This is the outer shell of a cable plug for a solenoid coil. Datum: centre of its foot, z up, cable leaving toward +x.

- It snaps over a terminal block 13 mm square. Barbs 6 mm wide, with tips at x = ±6.83, z = 2, hold it until prised.
- A central post on the block, 5 mm thick, ends at z = 19.1 and takes the screw's pull.
- M3 screw: head 5.6 mm wide, 2.4 high, on a washer 7 mm wide and 0.5 thick. The head must not stand out.
- Cable entry at z = 17.2: a nut with PG7 thread, 12.5 x 1.27, presses a grommet 11.2 x 3.5 mm.
- A lamp inside, up to z = 20.1, must be visible.
- IP65, live parts inside, flame-retardant.
- Moulds have no unscrewing side cores.
- 200,000 a year.

The lamp settles the material: clear polycarbonate, V0 grade, so that the shell is its own window. Walls are 1.2 mm, which gives a cover 15.6 mm wide and 23.5 mm high.

A well 7.5 mm wide and 3.2 mm deep sinks the screw head. Its floor rests on the post at z = 19.1, so tightening the screw does not bend the roof.

The barbs catch in recesses about 0.25 mm deep. That is shallow enough to strip off the core, provided slides free the outer walls first.

The cable barrel is 15 mm across and 11.2 mm long, leaving at least 1.1 mm round the thread. With no unscrewing core, the thread is tapped after moulding, 8.6 mm deep. A seat for the grommet lies behind it. Raised lines on the front serve as a gauge for stripping wires.

The model, in build123d:

```python
"""Plug cover."""

from math import radians, tan
from build123d import *

DRAFT = 0.5
COVER_W, COVER_H, COVER_WALL, COVER_R, WELL_D, WELL_DEPTH, PLUG_HOLE = 15.6, 23.5, 1.2, 0.8, 7.5, 3.2, 3.3
GLAND_Z, GLAND_D, GLAND_L, GLAND_R = 17.2, 15, 11.2, 1.2
PG_D = 12.5
PG_DEPTH = 8.6
CABLE_HOLE = 7
GROMMET_D = 11.2
GAUGE_W, GAUGE_Z, GAUGE_STEP, GAUGE_TICK, LINE_W, EMBOSS = 9.6, 12.8, 2, 2.4, 0.25, 0.12  # raised wire stripping gauge on the front
PLAQUE_X, PLAQUE_W = 13.2, 7.2
BLOCK_W = 13
BARB = 0.4
BARB_W = 6
BARB_Z = 2
BARB_BACK = 0.4
BARB_RAMP = 1.6
UP = (Align.CENTER, Align.CENTER, Align.MIN)
CUT = Mode.SUBTRACT
TO_CAP = Rot(0, 90, 0)
TO_FRONT = Rot(90, 0, 0)


def turned(section):
    """A round shape from its half section, given as (diameter, z)."""
    with BuildPart() as p:
        with BuildSketch(Plane.XZ):
            with BuildLine():
                Polyline([(d / 2, z) for d, z in dict.fromkeys(section)], close=True)
            make_face()
        revolve(axis=Axis.Z)
    return p.part


def drafted(plane, width, height, radius, depth, angle):
    """A rounded block that narrows away from its plane."""
    with BuildPart() as p:
        with BuildSketch():
            RectangleRounded(width, height, radius)
        extrude(amount=depth)
        draft(p.faces() - p.faces().filter_by(Plane.XY), Plane.XY, angle if depth > 0 else -angle)
    return plane * p.part


def barbs(width):
    """Two opposite catches of the terminal block: a long ramp leads them in, and a short one holds until they are prised."""
    root = BLOCK_W / 2 - 0.07
    side = [(root, BARB_Z - BARB_BACK), (root + BARB, BARB_Z), (root, BARB_Z + BARB_RAMP)]
    with BuildPart() as p:
        with BuildSketch(Plane.XZ):
            Polygon(*side, *[(-x, z) for x, z in reversed(side)], align=None)
        extrude(amount=width / 2, both=True)
    return p.part


thread_d = PG_D

side, inside, floor = COVER_W / 2, COVER_W - 2 * COVER_WALL, COVER_H - WELL_DEPTH
narrow = side - COVER_W * tan(radians(DRAFT))
gland = Pos(side, 0, GLAND_Z) * TO_CAP
with BuildPart() as barrel:
    add(turned([(0, -GLAND_R - COVER_R), (GLAND_D, -GLAND_R - COVER_R), (GLAND_D, -COVER_R), (GLAND_D - 0.22, GLAND_L), (0, GLAND_L)]))
    fillet(barrel.edges().sort_by(Axis.Z)[0], GLAND_R - 0.1)
    fillet(barrel.edges().sort_by(Axis.Z)[-1], 0.4)
with BuildPart() as plaque:
    with BuildSketch(Plane.XZ):
        RectangleRounded(PLAQUE_W, PLAQUE_W, 1)
    extrude(amount=GLAND_D)
    Cylinder(GLAND_D / 2 + EMBOSS, GLAND_L, rotation=(0, 90, 0), mode=Mode.INTERSECT)
with BuildPart() as boss:
    with Locations((0, 0, floor - COVER_WALL)):
        Cone(WELL_D / 2 + COVER_WALL - 0.1, WELL_D / 2 + COVER_WALL, WELL_DEPTH + 0.1, align=UP)
    fillet(boss.edges().sort_by(Axis.Z)[0], 1)
with BuildPart() as p:
    with BuildSketch():
        Polygon((-side, -narrow), (side, -side), (side, side), (-side, narrow), align=None)
    extrude(amount=COVER_H)
    fillet(p.edges().filter_by_position(Axis.Z, 1, COVER_H), COVER_R)
    with BuildSketch(Pos(0, -(side + narrow) / 2 - EMBOSS, GAUGE_Z) * Rot(0, 0, -DRAFT) * TO_FRONT):
        RectangleRounded(GAUGE_W + LINE_W, 6 * GAUGE_STEP + LINE_W, 0.6)
        RectangleRounded(GAUGE_W - LINE_W, 6 * GAUGE_STEP - LINE_W, 0.6 - LINE_W, mode=CUT)
        for step in range(-2, 3):
            with Locations((GAUGE_W / 2, step * GAUGE_STEP)):
                Rectangle(GAUGE_TICK if step in (-1, 0) else GAUGE_W, LINE_W, align=(Align.MAX, Align.CENTER))
    extrude(amount=-2 * EMBOSS)
    add([gland * barrel.part, Pos(PLAQUE_X, 0, GLAND_Z) * plaque.part])
    add([drafted(Plane.XY, inside, inside, 0.5, COVER_H - COVER_WALL, DRAFT), barbs(BARB_W + 0.4)], mode=CUT)
    add(gland * turned([(0, -2), (CABLE_HOLE, -2), (CABLE_HOLE, 0), (GROMMET_D, 0), (GROMMET_D, GLAND_L - PG_DEPTH),
                        (thread_d, GLAND_L - PG_DEPTH), (thread_d, GLAND_L), (0, GLAND_L)]), mode=CUT)
    add(boss.part)
    add(turned([(0, 0), (PLUG_HOLE, 0), (PLUG_HOLE, floor), (WELL_D - 0.2, floor), (WELL_D, COVER_H), (0, COVER_H)]), mode=CUT)

result = p.part
```
